With the rear door of a 400 V cabinet open, this cover keeps fingers from the live bars and lets cooling air through. Positions are from the floor and from mid-width.
- It lies against two upright flanges, which run from 100 mm to 128 mm on each side. Side walls stand at 128 mm.
- Deck at 72 mm, header at 1945 mm.
- The flanges have M5 threads 104 mm each side, at 130, 820, 1240 and 1890 mm. Round each thread, over 20 mm of height, the flange reaches in to 88 mm.
- The cabinet gives off about 400 W and has no fans. Air must enter low and leave high, through the perforated door behind.
- A test finger 12 mm thick may not get in anywhere.
- The cover must be earthed by its screws, and come off with a screwdriver.
- Room air 0 to 40 °C. Quantity: 500 a year.

Warm air rises by itself if it has a way in at the bottom and out at the top. The cover therefore has 40 slots round a height of 180 mm and 40 more round 1780 mm. Each slot is 40 x 5 mm, so each group opens 40 x 195 mm² = 78 cm². A 12 mm finger can't enter 5 mm. The slots stay within 89 mm of mid-width, between the flanges; only beside the lowest threads do these cover the last 1 mm of four slots, which costs no air worth counting.

It is flat DC01 sheet, 1.5 mm thick. The flanges support both long edges, so it needs no folds. A turret punch makes each slot with one stroke, and powder coating follows.

At 242 mm wide it laps each flange by 21 mm and clears the side walls by 7 mm. It is 1869 mm high, which leaves gaps of only 2 mm at deck and header.

Eight 5.5 mm holes take the M5 screws. Toothed washers under their heads cut through the paint and earth the sheet.

The model, in build123d:

```python
"""Rear cover."""

from functools import cache
from build123d import *

CLEAR = {3: 3.2, 4: 4.5, 5: 5.5, 6: 7, 8: 9, 12: 13}  # holes for screws
DECK_Z = 72
HEADER_Z = 1945
COVER_W = 242
COVER_T = 1.5
COVER_GAP = 2
COVER_Z, COVER_TOP = DECK_Z + COVER_GAP, HEADER_Z - COVER_GAP
COVER_SCREW_X, COVER_SCREW_ZS = 104, (130, 820, 1240, 1890)
VENT, VENT_PITCH, VENT_COUNT, VENT_ZS = (40, 5), (46, 12), (4, 10), (180, 1780)
THROUGH = 2500


def holes(plane, spots, d, reach=THROUGH):
    """Round holes that go reach to both sides of the plane."""
    with BuildSketch(plane) as pattern:
        with Locations(*spots):
            Circle(d / 2)
    extrude(pattern.sketch, reach, both=True, mode=Mode.SUBTRACT)


def block(xs, ys, zs, mode=Mode.ADD, r=0, draft=0, root=0):
    """A block over the given spans; with draft it narrows from zs[0] to zs[1], where root rounds its edges."""
    plane = Plane((sum(xs) / 2, sum(ys) / 2, zs[0]), (1, 0, 0), (0, 0, zs[1] - zs[0]))
    w, h = abs(xs[1] - xs[0]), abs(ys[1] - ys[0])
    with BuildSketch(plane) as outline:
        RectangleRounded(w, h, r) if r else Rectangle(w, h)
    solid = extrude(outline.sketch, abs(zs[1] - zs[0]), taper=draft, mode=Mode.PRIVATE if root else mode)
    if root:
        add(solid.solid().fillet(root, solid.faces().sort_by(Axis(plane.origin, plane.z_dir))[-1].edges()), mode=mode)


def about(middle, size):
    return middle - size / 2, middle + size / 2


def cover_blank():
    """A flat sheet whose long edges lie on the uprights' flanges; y is the height above the floor, z points at the door."""
    block(about(0, COVER_W), (COVER_Z, COVER_TOP), (0, COVER_T))
    holes(Plane.XY, [(x, z) for x in (-COVER_SCREW_X, COVER_SCREW_X) for z in COVER_SCREW_ZS], CLEAR[5])


@cache
def make_rear_cover():
    with BuildPart() as cover:
        cover_blank()
        with BuildSketch(), Locations(*[(0, z) for z in VENT_ZS]), GridLocations(*VENT_PITCH, *VENT_COUNT):
            SlotOverall(*VENT)
        extrude(amount=COVER_T, mode=Mode.SUBTRACT)
    return cover.part


result = make_rear_cover()
```
